Under a drone's cargo cage, two cross tubes run from side to side and end at a tube along each side. Design the joint at each of the four ends.

The origin lies on the side tube's axis; y runs along that tube, x away from the cage.
- Side tube: 20 outside, ending at y = 17. Another fitting on it starts at y = -23.
- Cross tube: 20 outside, on the x axis, coming from the cage and ending at x = -12. It is bonded in.
- The cage's side wall stands at x = -65.
- During assembly the joint must slide and turn on the side tube until the frame is square, and then hold.
- Load: 40 N downward on the cross tube, 82 from the origin.
- Rough ground and wet grass below; 240 a year.

One tube is adjusted and the other is fixed for good, so the two arms of the tee differ.

On the side tube sits a split sleeve, 34 long, which fits between the next fitting and the tube's end. An M3 bolt through lugs on its underside closes the 1.5 mm slit once the frame is square. A collar, 32 across and 5 wide, stiffens each end.

The cross tube goes 30 deep into a plain round socket, 24 outside, with 0.2 mm of room for glue and a lead-in at the mouth. The socket ends at x = -42, well short of the cage wall.

Under that load the socket sees at most 40 N x 82 mm = 3.3 N m. Its section modulus is about 676 mm³, so the stress is 5 MPa, a small part of what PA12 carries. Printing makes both bores and the lugs in one piece without a tool, and nylon doesn't corrode in wet grass.

The model, in CadQuery:

```python
"""Cradle tee."""

import cadquery as cq

CLEAR = {3: 3.4, 4: 4.5, 5: 5.5}  # ISO 273, medium
SLIP = 0.2  # gap on the diameter of a printed sleeve
PRINT_LEAD = 0.8  # lead-in chamfers of printed sleeves
COLLAR_WALL, SLIT, LUG_W, LUG_OUT = 2.5, 1.5, 14, 6.5
CRADLE_D = 20
CROSS_GAP = 12
INNER = cq.selectors.RadiusNthSelector(0)

# A sleeve along y, with a bolt lug below it and a flange at each end
tee = (
    cq.Workplane("XZ")
    .cylinder(34, CRADLE_D / 2 + COLLAR_WALL)
    .union(
        cq.Workplane("XY", origin=(0, 0, -(CRADLE_D / 2 + LUG_OUT / 2)))
        .box(LUG_W, 24, LUG_OUT + 10)
    )
)
for y in (-14.5, 14.5):
    tee = tee.union(cq.Workplane("XZ", origin=(0, y, 0)).cylinder(5, CRADLE_D / 2 + 6))

# The branch towards -x and its tube socket
branch = cq.Workplane(cq.Plane(origin=(0, 0, 0), xDir=(0, 0, -1), normal=(-1, 0, 0)))
tee = tee.union(branch.circle(CRADLE_D / 2 + 2).extrude(42))
tee = tee.cut(
    branch.workplane(offset=CROSS_GAP)
    .circle((CRADLE_D + SLIP) / 2)
    .extrude(42 - CROSS_GAP)
)
tee = tee.faces("<X").edges(INNER).chamfer(PRINT_LEAD)

# The printed bore through the sleeve
tee = tee.cut(cq.Workplane("XZ").cylinder(34, (CRADLE_D + SLIP) / 2))
tee = tee.faces("<Y or >Y").edges(INNER).chamfer(PRINT_LEAD)

# The slit and bolt hole
lug = (0, 0, -(CRADLE_D / 2 + LUG_OUT))
tee = tee.cut(cq.Workplane("XY", origin=lug).box(SLIT, 34 + 0.02, 2 * LUG_OUT + 4))
tee = tee.cut(cq.Workplane("YZ", origin=lug).cylinder(2 * LUG_W, CLEAR[3] / 2))

result = tee
```
